The hub of a drone is two 2 mm plates, and four of these hold them apart between the arms.
- Distance between the plates' inner faces: 50 mm.
- From above, an M4 x 10 screw comes through the upper plate, so 8 mm of it enters the part.
- From below, an M4 stud stands 9 mm out of the lower plate on the same axis. It also carries a battery post under the plate.
- The stud is already in place when this part goes on, so the part itself must be turned down on to it with a spanner.
- Load: a share of the batteries and payload, under 100 N of pull, and the clamping of the screws.
- 400 a year.

Because the part is screwed on to a standing stud, it needs flats. Hexagon bar brings them along, so I saw 6061 bar of 8 mm across the flats, face it to 50 mm on the lathe, and drill and tap both ends there. No milling is needed.

With 8 mm bar, 2 mm of metal is left between an M4 thread and each flat, ample for 100 N. The threads are 12.5 mm deep. That takes the 9 mm of stud and the 8 mm of screw with room to spare, so neither bottoms before the plates are clamped. Both ends are the same, so the part can't be fitted the wrong way up. The holes, with their drill points, leave more than 15 mm solid in the middle.

CAD program (CadQuery, mm):

```python
"""Spacer."""

import math
import cadquery as cq

PITCH = {3: 0.5, 4: 0.7, 5: 0.8}
FLOOR_Z, ROOF_Z = -30, 20
HUB_GAP = ROOF_Z - FLOOR_Z
POST_FLATS = 8
POST_THREAD = 12.5


def drill_depth(d, depth):
    return depth + 3 * PITCH[d]


def blind_thread(d, depth):
    """What tap drill and tap take out, down from z = 0."""
    core, deep = (d - PITCH[d]) / 2, drill_depth(d, depth)
    return (
        cq.Workplane("XZ")
        .polyline([(0, 0), (d / 2, 0), (d / 2, -depth), (core, -depth), (core, -deep), (0, -deep - 0.6 * core)])
        .close()
        .revolve(360, (0, 0), (0, 1))
    )


length = HUB_GAP

thread = blind_thread(4, POST_THREAD)
post = (
    cq.Workplane("XY")
    .polygon(6, POST_FLATS / math.cos(math.radians(30)))
    .extrude(length)
    .cut(thread.translate((0, 0, length)))
    .cut(thread.rotate((0, 0, 0), (1, 0, 0), 180))
)

result = post
```
